Please design the left half of a toy snail's hollow body. It meets the right half at y = 0. Origin on the floor; x forward, z up; places are (x, z).

- Battery tray: cells reach y 21.85. Its deck's underside is at z 9.7 in the tail. A lug, z 15.1 to 16.9, ends at x 39.6. A slide switch stands on the deck about x −22.6, y 8.8, from z 11.2 to 14.7, and has to be kept down.
- Battery door: a hook presses down with 75 N in a drop, at x 38.4 to 40.2, y 12 to 21.2, z 11.5.
- Gearbox pegs, 2.7 mm: (50.5, 26.5) and (62, 36.5), y 11.4 to 14.4.
- Steering drum: radius 20 about x 57.5, up to z 10, turning.
- Head: edge of radius 17.1 about (66, 60), nodding.
- Rear wheel's 2 mm pin: (5.5, 9), from y 22.9 outward.
- Wheel cover's 2.8 mm pegs: (−6.2, 12.5) and (15.6, 14).
- Chest lens, trapped between the halves: from x 69.9 forward its arch reaches y 16.6 and z 37.4. Its ear is at y 10 to 14, z 32.6 to 36.6; its hook at x 65.2 to 66.6, z 16.1 to 21.2, out to y 17.4.
- Shell: covers the body from above, with its foot at about z 25 over the tail. A 2.3 mm screw at (−23.2, 33.4) clamps an ear of each half between the shell's posts; the left post ends at y 1.5.

Indoor use, with drops from 850 mm. 200,000 a year.

The half has to locate many neighbours and survive drops, so it is one ABS moulding that parts at y = 0. Its wall is 1.5 mm, with the outside at y 23.5, which leaves the cells 0.15 mm along most of their length. At their front ends the flank already narrows, and leaves about 0.04 mm; a cell that touches there can still move 0.1 mm inward.

The hook lands on a sill 1.3 mm thick. A web ties the sill to a screw post, so that it does not hang from the skin alone. Ribs above and below the tray's lug leave 0.1 to 0.2 mm each, and ledges lie about 0.2 mm under the deck.

The floor is cut back to a radius of 20.8 round the drum, and the neck arc has one of 17.4, for gaps of 0.8 and 0.3 mm. The wheel's pin sits in a blind 2.06 mm hole inside a lug.

Three posts, about 4.3 mm across, take tapping screws from the right half. The one in the tail is joined to the skin by a rib. Swirls on the flank are grooves 0.3 mm deep, which leaves 1.2 mm of wall.

The model, in CadQuery:

```python
"""Body left."""

import math
import cadquery as cq


def toward(start, length, degrees):
    """The place that lies so far from start, in a direction counted from +X toward +Z."""
    return start[0] + length * math.cos(math.radians(degrees)), start[1] + length * math.sin(math.radians(degrees))


def bearing(start, end):
    """The direction from start to end, counted from +X toward +Z."""
    return math.degrees(math.atan2(end[1] - start[1], end[0] - start[0]))


WALL, RIB, PLAY = 1.5, 1.2, 0.1
DRAFT = 1.0
RIB_DRAFT = 0.6
TAPER = math.tan(math.radians(DRAFT))
PILOT = 1.8
CLEAR = 2.6
POST_D = 4.4
PEG_D = 2.8
SOCKET_D = 5.2
NOD_AT = (66, 60)
SWIVEL_X = 57.5
REAR_WHEEL_D = 18
REAR_AXLE = (5.5, REAR_WHEEL_D / 2)
BODY_HALF = 23.5
BODY_ROWS = [(4, -30.5, 17, 77.3, BODY_HALF, 20.8), (10, -31, 17, 77.4, BODY_HALF, 20.8), (16, -29.6, 15, 77.5, BODY_HALF, 20.8), (21, -27.4, 14, 77.5, BODY_HALF, 20.7),
             (26, -23.8, 16, 77.6, 23.2, 20.6), (34, -21, 20, 77.6, 22.6, 20.4), (44, -20, 22, 77.7, 21.5, 20.1), (52, -20, 22, 78.3, 19.8, 19.4), (60, -20, 22, 80, 14, 14)]
CHEST_ROUND, FLANK, BODY_FULL = 18, (36, 43, 47), 0.6  # length of the chest's rounding; where the flank narrows; fullness of the corners
BODY_FOOT = [(-35, 8), (20, 8.2), (85, 12.6)]  # the lower edge rises toward the chest
BODY_TOP = [(85, 57.6), (47.2, 57.6), (47.4, 52), (46.4, 47), (42.8, 39.2), (37.3, 30.8), (27.7, 22.8), (19, 20.4), (15.5, 21),
            (12, 23.5), (10.5, 24), (9, 24.4), (5, 24.3), (-6, 24.1), (-11, 24.9), (-16, 25.4), (-21, 24.9), (-35, 24.9)]  # the shell's foot bears on it before and behind the wheel
WAIST, WAIST_SECTION = [(13.5, 22.2), (13.5, 16), (32, 16), (32, 25.4), (18, 24.8)], [(22.3, 17), (22.7, 20.5), (22.2, 26), (21.4, 26), (21.4, 20.4)]
SEAM_R, SEAM_GAP = 17.1, 0.3
TAIL_TIE = (-23.4, 20.8)
BODY_SCREWS, BODY_PILOTS = {(40.4, 23.2): -8, (72.7, 40): 6.5, TAIL_TIE: 1.5}, (21.3, 10.5, 12)
TAIL_SCREW = (-23.2, 33.4)
TAIL_EAR_R = 3.6
TAIL_NECK, TAIL_NECK_W = [(-24.1, 24.4), (-23.2, 24.4), (-22.2, 25.3), (-22.2, 29.7), (-24.1, 29.7)], 7  # straight under the screw
SWIRL_W, SWIRL_DEEP = 0.6, 0.3
SWIRLS = [((49.6, 38), [(48.6, 45), (53, 44.4), (55.6, 41), (55.3, 36.6), (52.4, 33.1), (48, 31.4), (44.6, 30.4), (43, 32.6), (44.2, 36.4), (46.2, 41.4)], (1, 0.74, 0.48, 0.22)),
          ((52, 24.3), [(52, 29.1), (56.3, 24.6), (52, 19.5), (47.9, 24)], (1, 0.63, 0.27)),
          ((60.8, 14), [(60.8, 20), (65.4, 18), (67, 13.5), (60.8, 8.6), (54, 12.9), (56, 17.6)], (1, 0.66, 0.32)),
          ((35, 17.6), [(35, 20.4), (38, 17.7), (35, 14.8), (32, 17.6)], (1, 0.45)),
          ((-16.3, 15.5), [(-16.3, 19.1), (-12.7, 15.5), (-16.3, 11.9), (-19.9, 15.5)], (1, 0.62, 0.26))]
FLOOR_Z, SWIVEL_GAP = 10, 0.8
SILL, SILL_WEB = (38.4, 10, 11.3), (41, 13.4)  # the door's hooks lie on the sill: x of its edge, inner y, top; a web ties it to the screw post: x, inner y
LENS_ARCH = [(16.6, 11.9), (15.6, 20), (13.9, 30), (11, 35.2), (5.7, 37.1), (0, 37.4)]
LENS_BACK = 69.9
LENS_EAR = (10, 14, 32.6, 36.6)  # y and z
LENS_HOOK = (65.2, 66.6, 17.4, 16.1, 21.2)
FAIRING_PEGS = [(-6.2, 12.5), (15.6, 14)]
REAR_HUB_Y = 24.9
REAR_PIN_Y = 22.9
SHAFT_D = 2
CASE_IN = 10.1
CASE_WALL = 1.3
CASE_OUT = CASE_IN + CASE_WALL
CASE_PEGS = [(50.5, 26.5), (62, 36.5)]
DRUM_R = 20
BAY_X = (-18.5, 35.6)
BAY_WALL = 1.1
DECK_Z = (9.7, 11.2)
LEDGES = [(-21.7, 14.8), (-25.2, 6.2)]  # the body's ledge under the deck: its corners as (x, y)
LUG = (39.6, 12, 15.1, 16.9)  # the box's front lugs: x of the tip, inner y, z from and to
SWITCH_AT = (-22.6, 8.8)  # x, y
SWITCH_SIZE = (8.5, 3.7, 3.5)


def post(at, y0, y1, d, draft=RIB_DRAFT):
    """A boss or core pin along Y at (x, z), d across at y0 and widening toward y1."""
    length = abs(y1 - y0)
    return cq.Solid.makeCone(d / 2, d / 2 + length * math.tan(math.radians(draft)), length,
                             cq.Vector(at[0], y0, at[1]), cq.Vector(0, math.copysign(1, y1 - y0), 0))


def pilot(at, mouth, floor):
    """The core pin for a tapping screw's hole; it has the pilot's size where the thread grips."""
    return post(at, floor, mouth - 0.1, PILOT - 2 * (floor - mouth - 4) * math.tan(math.radians(RIB_DRAFT)))


def rib(xs, ys, zs, draft=RIB_DRAFT):
    """A block between these limits that widens from the first to the second y."""
    ends = []
    for y, grow in zip(ys, (0, abs(ys[1] - ys[0]) * math.tan(math.radians(draft)))):
        (x0, x1), (z0, z1) = ((min(pair) - grow, max(pair) + grow) for pair in (xs, zs))
        ends.append(cq.Wire.makePolygon([cq.Vector(x, y, z) for x, z in ((x0, z0), (x1, z0), (x1, z1), (x0, z1))], close=True))
    return cq.Solid.makeLoft(ends, True)


def drafted(corners, y0, y1, draft=DRAFT):
    """A block with these corners (x, z), listed from +X toward +Z, at y0; it narrows toward y1."""
    less, far = abs(y1 - y0) * math.tan(math.radians(draft)), []
    for a, b, c in zip(corners[-1:] + corners[:-1], corners, corners[1:] + corners[:1]):
        before, after = bearing(a, b), bearing(b, c)
        far.append(toward(b, less / math.cos(math.radians(after - before) / 2), (before + after) / 2 + 90))
    ends = [cq.Wire.makePolygon([cq.Vector(x, y, z) for x, z in points], close=True) for y, points in ((y0, corners), (y1, far))]
    return cq.Solid.makeLoft(ends, True)


def eased(rows, count):
    """Rows at even steps, on curves that pass through the given ones and never overshoot them."""
    steps = [math.hypot(b[0] - a[0], max(abs(v - u) for u, v in zip(a[1:], b[1:]))) for a, b in zip(rows, rows[1:])]
    rates = [[(v - u) / h for u, v in zip(a, b)] for a, b, h in zip(rows, rows[1:], steps)]
    slopes = [rates[0], *([2 * p * q / (p + q) if p * q > 0 else 0 for p, q in zip(a, b)] for a, b in zip(rates, rates[1:])), rates[-1]]
    out = []
    for i in range(count):
        s, k = i * sum(steps) / (count - 1), 0
        while k < len(steps) - 1 and s > steps[k]:
            s, k = s - steps[k], k + 1
        t, h = s / steps[k], steps[k]
        out.append([(1 + 2 * t) * (1 - t) ** 2 * a + t * (1 - t) ** 2 * h * p + t * t * (3 - 2 * t) * b + t * t * (t - 1) * h * q for a, b, p, q in zip(rows[k], rows[k + 1], slopes[k], slopes[k + 1])])
    return out


def lean(rows, k, column):
    """The angle at which a column runs along the first one at row k."""
    a, b = rows[max(k - 1, 0)], rows[min(k + 1, len(rows) - 1)]
    return math.atan2(b[column] - a[column], b[0] - a[0])


def body_form(inset=0.0):
    """The left half of the body as a solid, inset from its skin; it reaches a little past the centre plane."""
    rows, plans, past, full = eased(BODY_ROWS, 14), [], -0.4 - inset / 4, BODY_FULL
    for k, (z, tail, heel, chest, rear_w, front_w) in enumerate(rows):
        a, b = tail + heel, chest - CHEST_ROUND
        tail, chest, rear_w, front_w = tail + inset / math.cos(lean(rows, k, 1)), chest - inset, rear_w - inset, front_w - inset
        curves = [[(tail, past), (tail + 1.5 * TAPER * rear_w, full * rear_w), (a - full * (a - tail), rear_w), (a, rear_w)],
                  [(a, rear_w), *((x, rear_w) for x in FLANK), (FLANK[-1], front_w), (b, front_w)],
                  [(b, front_w), (b + full * (chest - b), front_w), (chest - 1.5 * TAPER * front_w, full * front_w), (chest, past)]]
        edges = [cq.Edge.makeBezier([cq.Vector(x, y, z) for x, y in curve]) for curve in curves]
        edges.append(cq.Edge.makeLine(cq.Vector(chest, past, z), cq.Vector(tail, past, z)))
        plans.append(cq.Wire.assembleEdges(edges))
    return cq.Solid.makeLoft(plans)


def lens_arch(inset, back):
    """The lens as seen from the front, drawn forward from x = back with draft; inset moves its sides and crown only."""
    ends = []
    for x in (back, 84):
        less, foot = inset + (x - LENS_BACK) * TAPER, LENS_ARCH[0][1]
        half = [(y * (1 - less / LENS_ARCH[2][0]), z - less * (z - foot) / (LENS_ARCH[-1][1] - foot)) for y, z in LENS_ARCH]
        arch = [cq.Vector(x, y, z) for y, z in half] + [cq.Vector(x, -y, z) for y, z in half[-2::-1]]
        feet = [cq.Vector(x, s * (half[0][0] + 0.5), foot - 4) for s in (1, -1)]
        crown = cq.Edge.makeSpline([feet[0], *arch, feet[1]], parameters=[-0.5, *(float(i) for i in range(len(arch))), len(arch) - 0.5])
        ends.append(cq.Wire.assembleEdges([crown, cq.Edge.makeLine(*feet)]))
    return cq.Solid.makeLoft(ends, True)


def body_outline():
    """The body in side view: lower edge, neck seam, and the upper edge that the shell covers."""
    deep, draft = BODY_HALF + 2, 0.7
    return (
        cq.Workplane(obj=drafted(BODY_FOOT + BODY_TOP, 0, deep, draft))
        .cut(post(NOD_AT, 0, deep, 2 * (SEAM_R + SEAM_GAP), draft))
        .union(post(REAR_AXLE, 0, deep, 2 * 2.6, -draft))  # lug for the wheel's pin
    )


def lens_seat():
    """The chest lens's opening in the body, with the pockets for its ear and its hook."""
    (y0, y1, z0, z1), (back, front, tip, low, high) = LENS_EAR, LENS_HOOK
    arm = rib((back - PLAY, LENS_BACK), (LENS_ARCH[0][0] - 0.2, 12), (low - 0.3, high + 0.3))
    hook = rib((back - PLAY, front + PLAY), (tip + PLAY, 12), (low - 0.2, high + 0.2))
    return [arm, hook, lens_arch(-PLAY, LENS_BACK - PLAY), rib((LENS_BACK - PLAY, LENS_BACK + RIB + PLAY), (y1 + PLAY, y0 - 2), (z0 - PLAY, z1 + PLAY))]


def swirl_grooves():
    rings = []
    for centre, ring, scales in SWIRLS:
        for scale in scales:
            outer, inner = ([toward(centre, scale * math.dist(centre, p) + wider, bearing(centre, p)) for p in ring] for wider in (SWIRL_W / 2, -SWIRL_W / 2))
            rings.append(
                cq.Workplane("XZ", origin=(0, BODY_HALF + 1, 0))
                .spline(outer, periodic=True, makeWire=True)
                .spline(inner, periodic=True, makeWire=True)
                .extrude(7)
                .val()
            )
    return cq.Workplane(obj=cq.Compound.makeCompound(rings)).cut(body_form(SWIRL_DEEP))


def body_room():
    """The hollow of the body, around the ribs and sockets on its wall."""
    deep = BODY_HALF + 1
    sill = (  # sill, web and floor beside the swivel
        cq.Workplane(obj=rib((SILL[0], SILL_WEB[0] + RIB), (SILL[1], deep), (FLOOR_Z, SILL[2])))
        .union(rib((SILL_WEB[0], SILL_WEB[0] + 1), (SILL_WEB[1] + 0.6, deep), (FLOOR_Z + 0.5, 22)))
        .union(rib((0, 12), (SILL[1] + 1, deep), (0, 1))
               .rotate(cq.Vector(0, 0, 0), cq.Vector(0, 1, 0), -bearing(*BODY_FOOT[1:]))
               .translate(cq.Vector(SILL_WEB[0] + 0.5, 0, FLOOR_Z + 0.2)))
        .cut(cq.Solid.makeCylinder(DRUM_R + SWIVEL_GAP, 20, cq.Vector(SWIVEL_X, 0, 0)))
    )
    room = cq.Workplane(obj=body_form(WALL)).cut(sill)
    for z in (LUG[2] - 0.2 - RIB, LUG[3] + 0.2):  # the box's lug slides between these
        room = room.cut(rib((BAY_X[1] + BAY_WALL + 0.3, SILL_WEB[0] + 0.5), (SILL_WEB[1], deep), (z, z + RIB)))
    for x, y in LEDGES:  # and its deck between these
        room = room.cut(rib((-32, x), (y, deep), (DECK_Z[0] - 0.25 - WALL, DECK_Z[0] - 0.25)))
    room = room.cut(rib((-32, BAY_X[0] - BAY_WALL - 0.3), (LEDGES[0][1], deep), (DECK_Z[1] + 0.2, DECK_Z[1] + 0.2 + RIB)))
    for at in CASE_PEGS:  # sockets for the gearbox
        room = room.cut(post(at, CASE_OUT + PLAY, deep, SOCKET_D))
    room = room.cut(rib((LENS_BACK - PLAY - RIB, LENS_BACK + 2 * RIB + PLAY), (CASE_OUT + 0.3, deep), (LENS_EAR[2] - RIB - PLAY, LENS_EAR[3] + 0.6)))
    for xs, y in (((LENS_HOOK[0] - PLAY - RIB, LENS_HOOK[0] - PLAY), 14.6), ((LENS_HOOK[1] + PLAY, LENS_HOOK[1] + PLAY + WALL), 16)):  # behind and before the lens's hook
        room = room.cut(rib(xs, (y, deep), LENS_HOOK[3:]))
    return room


def body_blank():
    """What both body halves have, on the left side."""
    deep = BODY_HALF + 1
    waist = (
        cq.Workplane(obj=drafted(WAIST, BODY_HALF, BODY_HALF - 3))
        .intersect(cq.Workplane("YZ").polyline(WAIST_SECTION).close().extrude(SWIVEL_X))
    )
    ear = (
        cq.Workplane("XZ", origin=(TAIL_SCREW[0], 0, TAIL_SCREW[1]))
        .circle(TAIL_EAR_R)
        .extrude(-WALL)
        .moveTo(0, -(TAIL_EAR_R + 1) / 2)
        .rect(2.6, TAIL_EAR_R + 1)
        .extrude(-WALL)
        .moveTo(0, 0)
        .circle(CLEAR / 2)
        .cutThruAll()
    )
    body = (
        cq.Workplane(obj=body_form())
        .cut(swirl_grooves())
        .cut(body_room())
        .intersect(body_outline())
        .union(waist)
        .union(drafted(TAIL_NECK, 0, TAIL_NECK_W))
        .union(rib((TAIL_NECK[0][0] + 0.4, TAIL_NECK[2][0] - 0.2), (0, TAIL_NECK_W - 0.1), (TAIL_NECK[0][1] - 0.1, TAIL_NECK[2][1] + 0.3)))  # fills its root
        .union(ear)
    )
    for at in CASE_PEGS:
        body = body.cut(post(at, 18.5, CASE_OUT, PEG_D))
    for at in FAIRING_PEGS:
        body = body.cut(post(at, BODY_HALF - 2, deep, PEG_D + PLAY))
    return (
        body.union(post(REAR_AXLE, REAR_HUB_Y - 0.2, BODY_HALF - 0.5, 4.3))
        .cut(post(REAR_AXLE, REAR_PIN_Y - 0.15, REAR_HUB_Y, SHAFT_D + 0.06))
    )


def boss(at, y0, d, skin):
    """A boss that is d across at y0 and reaches from there to the wall of this skin."""
    return [post(at, y0, 32, d).intersect(skin), post(at, y0, max(y0, 0) + 1, d)]


body = body_blank()
skin = body_form(WALL / 2)
for (at, seat), depth in zip(BODY_SCREWS.items(), BODY_PILOTS):
    for piece in boss(at, -seat, POST_D - 0.1, skin):
        body = body.union(piece)
    body = body.cut(pilot(at, -seat, depth))
body = body.union(rib((-32, TAIL_TIE[0] - PILOT), (0, BODY_HALF), (TAIL_TIE[1] - 1.5, TAIL_TIE[1] + 1.5)).intersect(skin))  # joins the tie's post to the tail
top = DECK_Z[1] + SWITCH_SIZE[2] + 2 * PLAY  # this shelf keeps the switch down
body = body.union(rib((-32, SWITCH_AT[0] - 0.7), (5, BODY_HALF), (top, top + RIB + 0.2)).intersect(skin))
for pocket in lens_seat():
    body = body.cut(pocket)

result = body
```
